The lift of a sample changer has a vertical lead screw, held at both ends by this part: upright below, turned over above. Below it holds two 625 bearings (5 × 16 × 5 mm) that fix the screw; above, one that is pressed on the screw and must slide in this part. A ring plate with four M3 screws on a 25 mm circle, at 45°, keeps the bearings in.

Datum is the screw's axis. The flat spine's face is 38 mm behind it. At mid-height of the part, the spine offers M5 screws from behind at y ±23, reaching 11.3 mm out, and 4 mm dowels at y ±13, standing 5 mm out.

A 15 mm rubber stop with an M4 × 8 stud sits at y 24, facing the carriage. Leads pass the lower one at y 35; the cover is 35 mm in front of the screw there, and slopes in to 23 mm at the upper one. Peak thrust is 120 N. Clean, dry air; 200 a year.

One shape for both ends halves the set-ups, so the bearing seat has to suit a fixed pair and a floating single. I mill it from 6061-T6, 55 × 64 × 16 mm, with 6 mm front corners.

The 16 mm seat is 9.7 mm deep: just under two bearings below, and room for one to move above. A 13.5 mm hole through the rest leaves a lip for the outer ring. The seat is bored to H7, 16.000 to 16.018 mm, so that the upper bearing's outer ring, 16.000 mm at most, slides in it.

A seat 10 mm deep doesn't quite fix the pair: each bearing may be up to 0.12 mm narrow, which leaves up to 0.24 mm of end play under the ring plate. At 9.7 mm the pair stands 0.06 to 0.3 mm proud, and the plate clamps it. The depth is held to ±0.05 mm, so that even the narrowest pair is clamped.

Seat, M3 threads and the stop's M4 thread, 10 mm deep, are cut from one side. The rear face gets two M5 threads, 13 mm deep, and two 4.02 mm dowel holes, 8 mm deep. The dowels set the screw parallel to the spine; the screws only clamp.

At 38 mm from the spine, 120 N makes 4.6 N m. The screws hold it over half the height, 8 mm: 4,560 / 8 = 570 N for the pair, which M5 threads in aluminium take easily.

The model, in FreeCAD:

```python
"""Bearing block. The lower one holds the screw's fixed pair of 625; the upper one, turned over, its floating one."""

import math

import FreeCAD as App
import Part
from FreeCAD import Vector

SCREW_OUT = 38
BLOCK_T, BLOCK_W, BLOCK_NOSE, BLOCK_SCREW_Y, BLOCK_DOWEL_Y, DOWEL_DEPTH = 16, 64, 17, 23, 13, 8
SMALL_D = 16
SMALL_W = 5
PAIR_PROUD = 0.3                                    # the fixed pair stands out of its seat, by 0.06 at its narrowest, so that the ring plate clamps it
SMALL_LIP_D = 13.5
RETAINER_PCD = 25
BUFFER_Y = 24
PITCH = {3: 0.5, 4: 0.7, 5: 0.8, 6: 1}
LEAD_IN = 0.4
SHORT_M3 = (3, 8)
BLOCK_THREAD = (5, 13)
BUFFER_THREAD = (4, 10)
DOWEL_FIT = 0.02                                    # reamed so much under where a dowel is pressed, and over where it slides
NX = Vector(-1, 0, 0)
PZ = Vector(0, 0, 1)


def circle_of(r, count, start=0):
    angles = [math.radians(start + 360 * k / count) for k in range(count)]
    return [(r * math.cos(a), r * math.sin(a)) for a in angles]


def drill(part, places, axis, d, depth, lead_in=0):
    """Holes that run into the part against axis."""
    for place in places:
        part = part.cut(Part.makeCylinder(d / 2, depth, place, -axis))
        if lead_in:
            part = part.cut(Part.makeCone(d / 2 + lead_in, d / 2, lead_in, place, -axis))
    return part


def tap(part, places, axis, d, depth):
    """Blind threads, drilled three pitches deeper."""
    part = drill(part, places, axis, d, depth)
    return drill(part, places, axis, d - PITCH[d], depth + 3 * PITCH[d])


RETAINER_SCREWS = circle_of(RETAINER_PCD / 2, 4, 45)


def spine_holes(part):
    """The rear face of each block: two threads and two dowel holes."""
    part = tap(part, [Vector(-SCREW_OUT, s * BLOCK_SCREW_Y, BLOCK_T / 2) for s in (-1, 1)], NX, *BLOCK_THREAD)
    return drill(part, [Vector(-SCREW_OUT, s * BLOCK_DOWEL_Y, BLOCK_T / 2) for s in (-1, 1)], NX, 4 + DOWEL_FIT, DOWEL_DEPTH, LEAD_IN)


def block(nose, width, r):
    body = Part.makeBox(nose + SCREW_OUT, width, BLOCK_T, Vector(-SCREW_OUT, -width / 2, 0))
    corners = [e for e in body.Edges if e.CenterOfMass.x > nose - 0.01 and e.BoundBox.ZLength > BLOCK_T / 2]
    return body.makeFillet(r, corners)


seat = block(BLOCK_NOSE, BLOCK_W, 6)
seat = drill(seat, [Vector(0, 0, BLOCK_T)], PZ, SMALL_LIP_D, BLOCK_T)
seat = drill(seat, [Vector(0, 0, BLOCK_T)], PZ, SMALL_D, 2 * SMALL_W - PAIR_PROUD, LEAD_IN)
seat = tap(seat, [Vector(x, y, BLOCK_T) for x, y in RETAINER_SCREWS], PZ, *SHORT_M3)
seat = tap(seat, [Vector(0, BUFFER_Y, BLOCK_T)], PZ, *BUFFER_THREAD)
seat = spine_holes(seat)

result = seat
Part.show(result)
```
